This piece closes the gap under the tail of the vehicle's sheet shell and carries the rear lights. Thirty a year.

Measure x from the vehicle's middle, y from the centreline and z from the ground. It bolts to a flat steel bulkhead at x 418, 3 mm thick, whose holes at y ±60, z 305 and y ±146, z 294 take 4.2 x 13 tapping screws from the front side. The shell's underside above it is at z 323 out to y 90, then falls at 14°; the shell ends at x 464 in the middle and at about x 486 near y 159. A hood below reaches z 287 within y ±76.

The lights: a white bar 116 x 11 x 6 that people standing close behind must see, a red strip 172 x 5 x 2.5, and two red lenses 16 wide, each with an LED behind. Their thin leads, up to 4 mm thick, arrive through a notch in the top of the bulkhead. Expect spray, jets and the odd bump.

The shape follows a bent shell edge and holds four lights at different angles. Folded sheet would need many pieces, and thirty a year won't carry a mould. I print it in one piece in nylon powder.

It is a hollow nose, open toward the bulkhead so that the leads lie inside, with 3 mm walls above and below. Behind the hollow the nose is solid, 18 mm thick in the middle and up to 26 mm near the lenses; nylon that thick can warp, so the print must cool slowly in its powder. The top follows the shell with 0.8 mm play. The middle of its underside is at z 288, 1 mm above the hood. Four ribs, 10 mm wide, give the tapping screws 15 mm deep pilot holes.

The white bar lies in a seat tilted 45° upward, which aims it at a standing person; it is 5 mm deep, so the bar stands 1 mm proud. The lenses sit in 16.8 mm slots at y ±136, where the nose reaches furthest back, to x 506. Small holes lead the wires into the hollow, and there is a cable way in the floor. The bar's three 7 mm holes run from the hollow to x 480.5, because the seat's floor slants across them: if they stopped at x 476, only their top 2.6 mm would open into the seat and a 4 mm lead wouldn't pass. The hollow's floor near the lenses lies 5 mm lower than at the cable way and would hold water, so each side has a 6 mm drain hole, at x 440, y ±132. A raised rim, 10 mm thick, rises to z 342, braced by two stays. It is cut away between the stays, over y ±60, because an unbroken rim would stand in the white bar's light: with eyes at 1.6 m, a person about 0.9 m behind the bar would see half of it, and at 0.6 m none. Through the gap, a person straight behind sees all of it.

The part in build123d (millimetres):

```python
"""Rear fascia."""

import math
from build123d import *

FRAME_T = 3.04
HULL_X = 415
END_X = HULL_X + FRAME_T
SHELL_T = 1.9
SHELL_Z = 325
SHELL_FLAT = 90
SHOULDER = (14, 113)
SHELL_X = 464
FASCIA_Z0, FASCIA_WALL, FASCIA_PLAY, LAMP_LEAD = 288, 3, 0.8, (20, 305)
FASCIA_ROWS = [(0, 470, 486, 303, 288), (SHELL_FLAT, 470, 486, 303, 288), (126, 482, 506, 297, 283), (146, 487, 506, 297, 283), (163, 490, 496, 296, 286)]  # y, top edge, nose x, nose z, underside
FASCIA_SCREWS = [(y * s, z) for y, z in ((60, 305), (146, 294)) for s in (-1, 1)]
TAIL_RAIL, TAIL_RAIL_X, TAIL_RAIL_W, STAY_Y, STAY_W = [(163, 290), (166, 319, 10), (133, 342, 20)], 487, 10, 64, 8
LENS_Y, LENS_W, LENS_X, LENS_Z = 136, 16, 494, 294
DRAIN_X, DRAIN_Y, DRAIN_D = 440, 132, 6  # where the hollow's floor is lowest
BAR_L = 116
BAR_W = 11
BAR_T = 6
SIDES = (-1, 1)


def sin(angle):
    return math.sin(math.radians(angle))


def cos(angle):
    return math.cos(math.radians(angle))


def both_sides(half):
    """A whole outline from its half at +x."""
    return [*half, *[(-p[0], *p[1:]) for p in half[::-1] if p[0]]]


def outline(points):
    """A sketch through points; a third number rounds that corner."""
    area = sum(a[0] * b[1] - b[0] * a[1] for a, b in zip(points, [*points[1:], points[0]]))
    with BuildSketch(mode=Mode.PRIVATE) as flat:
        Polygon(*[p[:2] for p in points[:: 1 if area > 0 else -1]], align=None)
        for x, y, radius in [p for p in points if len(p) == 3]:
            fillet(flat.vertices().sort_by_distance((x, y, 0))[0], radius)
    return flat.sketch.faces()[0]


def slab(plane, points, thick, mode=Mode.ADD):
    """Extrudes an outline from a plane."""
    extrude(plane * outline(points), amount=abs(thick), dir=plane.z_dir * math.copysign(1, thick), mode=mode)


def drill(plane, spots, d, depth, point=False):
    """Holes into the face that the plane lies on."""
    tip = d / 2 / math.tan(math.radians(59)) if point else 0
    tool = Solid.revolve(Plane.XZ * outline([(0, 0), (d / 2, 0), (d / 2, -depth), (0, -depth - tip)]), 360, Axis.Z)
    add([plane.location * Pos(*spot) * tool for spot in spots], mode=Mode.SUBTRACT)


def window(plane, middle, length, height, radius, depth):
    x, y = middle
    slab(plane, [(x + a * length / 2, y + b * height / 2, radius) for a, b in ((-1, -1), (1, -1), (1, 1), (-1, 1))], -depth, Mode.SUBTRACT)


def facing(origin, normal, across=None):
    """A plane on a face; its x is the product's x, or y on a face that looks along x."""
    return Plane(origin, x_dir=across or ((0, 1, 0) if abs(normal[0]) > 0.9 else (1, 0, 0)), z_dir=normal)


def top(z):
    return Plane.XY.offset(z)


def side(y):
    """The face at y that looks to -y: sketch x is x, sketch y is z."""
    return Plane.XZ.offset(-y)


def end(x):
    """The face at x that looks to +x: sketch x is y, sketch y is z."""
    return Plane.YZ.offset(x)


def under_shell(y):
    return SHELL_Z - SHELL_T / cos(SHOULDER[0]) - max(abs(y) - SHELL_FLAT, 0) * math.tan(math.radians(SHOULDER[0]))


def fascia_section(y, edge, nose, nose_z, under, wall=0):
    high = under_shell(y) - FASCIA_PLAY - wall
    brow = min(12, (high + wall - nose_z) * 0.6, (nose - edge) * 0.75)
    points = [(END_X - wall, high), (edge - wall / 2, high), (nose - brow - wall, nose_z + brow - wall / 2), (nose - 3 * wall, nose_z), (nose - 2 - 3 * wall, (nose_z + under) / 2), (edge - wall, under + wall), (END_X - wall, under + wall)]
    if wall:
        points = [points[0], (edge - 2, high), (edge - 2, under + wall), points[-1]]
    return Wire.make_polygon([(x, y, z) for x, z in points])


def lamp_bar_seat():
    _, _, nose, nose_z, _ = FASCIA_ROWS[0]
    return facing((nose - 6, 0, nose_z + 6), (sin(45), 0, cos(45)), (0, 1, 0))


def make_front_fascia():
    rows = [(-y, *rest) for y, *rest in FASCIA_ROWS[:0:-1]] + FASCIA_ROWS[1:]
    with BuildPart() as fascia:
        add(Solid.make_loft([fascia_section(*row) for row in rows], ruled=True))
        add(Solid.make_loft([fascia_section(y - math.copysign(4, y) * (abs(y) > 150), *rest, FASCIA_WALL) for y, *rest in rows], ruled=True), mode=Mode.SUBTRACT)
        for y, z in FASCIA_SCREWS:  # ribs for the screws
            slab(end(END_X), [(y + a * 5, under_shell(y + a * 5) - 2 if b else z - (15.5 if abs(y) < SHELL_FLAT else 10)) for a, b in ((-1, 0), (1, 0), (1, 1), (-1, 1))], 18)
        drill(facing((END_X, 0, 0), (-1, 0, 0), (0, -1, 0)), FASCIA_SCREWS, 3.2, 15)
        window(top(FASCIA_Z0 + 5), (END_X + 27, 0), 42, 90, 4, 6)  # cable way
        drill(top(FASCIA_Z0), [(DRAIN_X, s * DRAIN_Y) for s in SIDES], DRAIN_D, 6)
        window(lamp_bar_seat().offset(5), (0, 0), BAR_L + FASCIA_PLAY, BAR_W + FASCIA_PLAY, 1, 5 + BAR_T - 1)
        drill(end(FASCIA_ROWS[0][2] - 5.5), [(k * LAMP_LEAD[0], LAMP_LEAD[1]) for k in (-1, 0, 1)], 7, 16.5)  # right through the seat's slanting floor
        drill(top(SHELL_Z), [(SHELL_X + 1.5, 0)], 5, 8)
        for s in SIDES:
            window(end(LENS_X + 20), (s * LENS_Y, LENS_Z), LENS_W + FASCIA_PLAY, 50, 1, 20)
            drill(end(LENS_X), [(s * LENS_Y, LENS_Z)], 7, 18)
    return fascia.part


(y0, z0), (y1, z1, _), (y2, z2, _) = TAIL_RAIL
w, x = TAIL_RAIL_W, TAIL_RAIL_X
with BuildPart() as fascia:
    add(make_front_fascia())
    slab(end(x), [*both_sides(TAIL_RAIL), *both_sides([(w - y0, z0), (w - y1, z1 - w / 2, 4), (w / 3 - y2, z2 - w, 12)])], w)  # raised rim
    window(end(x + w), (0, z2), 2 * STAY_Y - STAY_W, 3 * w, 1, w)  # gap between the stays for the white bar's light
    for s in SIDES:
        slab(side(s * STAY_Y + STAY_W / 2), [(x - 15, z1 - 5), (x - 4, z1 - 16), (x + w - 1, z2 - w + 1), (x + 1, z2 - 3)], STAY_W)  # its stays

result = fascia.part
```
